- The piece behind a griddle's glass lid that takes the screws of the right hinge block, so that the two grip the pane between them.
- Datum: lid centre line and the pane's inner face at the glass screws; x to the right, y toward the free edge, z toward the food.
- Pane: 4 mm thick, outer radius 404 mm, lower edge at y = -23. It must not be touched at that edge.
- Glass screws: 3.5 mm, at x = 145 and 195.5, y = 0, tips at z = -12.2.
- Screws below the glass: 2.9 mm, at x = 144 and 176.5, y = -28, tips at z = -6.8. The block's face there is at z = 0.
- The hinge puts 0.9 N·m about x on the joint.
- Room: x = 130 to 218, z down to -20; the base's deck lies at y = -32.
- Visible; wiped and washed; steam. Yearly need 60,000.

The cover spreads the screws' grip over the outside of the glass and hides their tips. It is injection moulded in PA6-GF30 and parted at its outer face.

The plate is about 3 mm thick and hollowed to the pane's 404 mm radius, so it bears over its area and not at a line. The glass screws cut their threads in blind bosses, 8.5 mm across, with about 8 mm of grip. The hinge's 0.9 N·m over the 28 mm between the screw rows is 32 N, or 16 N a screw, which is little for such threads.

Below the glass, two posts rise to z = 0 and meet the block there, so the small screws pull plastic on plastic and don't bend the pane. The posts stay 1.5 mm from the glass edge. A ledge between cover and block fills the gap under the pane.

The model, in FreeCAD:

```python
"""Right hinge cover."""

import FreeCAD as App
import Part
from FreeCAD import Vector
from math import cos, radians, sin, tan

DRAFT = 1
PANE_R = 400
PANE_T = 4
HINGE_SCREW_XS = (145, 195.5)
SMALL_SCREW_XS = (144, 176.5)
SMALL_SCREW_Y = -28
BLOCK_X0 = 131
BLOCK_X1 = 216.5
TAB_X1 = 189
BLOCK_TOP = 20
COVER_T = 3
BLOCK_R = 15
PANE_EDGE = -25
WING_END = -29
GLASS_SCREW_Z = 6.8
SMALL_SCREW_Z = 2.7
COVER_Z = -PANE_T - COVER_T


def pad(x0, x1, y0, y1, z0, z1, draft=DRAFT):
    """A drafted block; peg is its round kin."""
    inset = (z1 - z0) * tan(radians(draft))
    # a wedge narrows along its own Y, which is then turned up to Z
    wedge = Part.makeWedge(
        x0, z0, -y1, -y1 + inset, x0 + inset,
        x1, z1, -y0, -y0 - inset, x1 - inset,
    )
    return wedge.rotated(Vector(0, 0, 0), Vector(1, 0, 0), 90)


def peg(x, y, d, z0, z1, draft=DRAFT):
    height = abs(z1 - z0)
    return Part.makeCone(
        d / 2,
        d / 2 - height * tan(radians(draft)),
        height,
        Vector(x, y, z0),
        Vector(0, 0, 1 if z1 > z0 else -1),
    )


def drafted_plate(corners, z0, z1, draft=DRAFT):
    """A drafted plate from its corners, counterclockwise.

    Each corner is (centre x, centre y, radius, start angle, sweep);
    an inner corner has radius 0 and a negative sweep.
    """
    inset = (z1 - z0) * tan(radians(draft))

    def point(corner, part, z, shrink):
        x, y, r, start, sweep = corner
        angle = radians(start + part * sweep)
        r -= shrink
        return Vector(x + r * cos(angle), y + r * sin(angle), z)

    faces = []
    following = corners[1:] + corners[:1]
    for corner, after in zip(corners, following):
        x, y, r, start, sweep = corner
        slant = Part.LineSegment(point(corner, 0, z0, 0), point(corner, 0, z1, inset))
        faces.append(slant.toShape().revolve(Vector(x, y, 0), Vector(0, 0, 1), sweep))
        wall = [
            point(corner, 1, z0, 0),
            point(after, 0, z0, 0),
            point(after, 0, z1, inset),
            point(corner, 1, z1, inset),
        ]
        faces.append(Part.Face(Part.makePolygon(wall + wall[:1])))

    for z, shrink in ((z0, 0), (z1, inset)):
        edges = []
        for corner, after in zip(corners, following):
            if abs(corner[2] - shrink) > 1e-6:
                arc = Part.Arc(*[point(corner, part, z, shrink) for part in (0, 0.5, 1)])
                edges.append(arc.toShape())
            line = Part.LineSegment(point(corner, 1, z, shrink), point(after, 0, z, shrink))
            edges.append(line.toShape())
        faces.append(Part.Face(Part.Wire(edges)))

    skin = Part.makeCompound(faces)
    skin.sewShape()
    return Part.makeSolid(skin.Shells[0])


def pane_drum(outer):
    """The drum that the pane is part of, in a frame on its inner face."""
    return Part.makeCylinder(outer, 500, Vector(-250, 0, PANE_R), Vector(1, 0, 0))


def glass_backer(plate, screw_xs):
    """A plate on the outer face of the pane, with a blind boss for each screw."""
    backer = plate.cut(pane_drum(PANE_R + PANE_T))
    for x in screw_xs:
        backer = backer.fuse(peg(x, 0, 8.5, COVER_Z, GLASS_SCREW_Z - 21.5, 3))
        backer = backer.cut(peg(x, 0, 3, -3, GLASS_SCREW_Z - 19.8, 0.5))
    return backer


def make_right_hinge_cover():
    low = SMALL_SCREW_Y - 3.5
    plate = drafted_plate(
        [
            (BLOCK_X0 + 1.5, low + 1.5, 1.5, 180, 90),
            (TAB_X1 - 1, low + 1, 1, 270, 90),
            (TAB_X1, WING_END, 0, 0, -90),
            (BLOCK_X1 - 1.5, WING_END + 1.5, 1.5, 270, 90),
            (BLOCK_X1 - 1.5, BLOCK_TOP - 1.5, 1.5, 0, 90),
            (BLOCK_X0 + BLOCK_R, BLOCK_TOP - BLOCK_R, BLOCK_R, 90, 90),
        ],
        COVER_Z,
        -1,
    )
    cover = glass_backer(plate, HINGE_SCREW_XS)
    cover = cover.fuse(
        pad(BLOCK_X0 + 0.5, BLOCK_X1 - 0.5, WING_END + 0.5, PANE_EDGE - 0.5, -PANE_T, 0)
    )  # ledge under the pane's edge
    for x in SMALL_SCREW_XS:
        cover = cover.fuse(peg(x, SMALL_SCREW_Y, 6.4, -PANE_T, 0))
        cover = cover.fuse(peg(x, SMALL_SCREW_Y, 6.4, COVER_Z, COVER_Z - 2))
        cover = cover.cut(peg(x, SMALL_SCREW_Y, 2.5, 0, SMALL_SCREW_Z - 10.1, 0.5))
    return cover.removeSplitter()


result = make_right_hinge_cover()
Part.show(result)
```
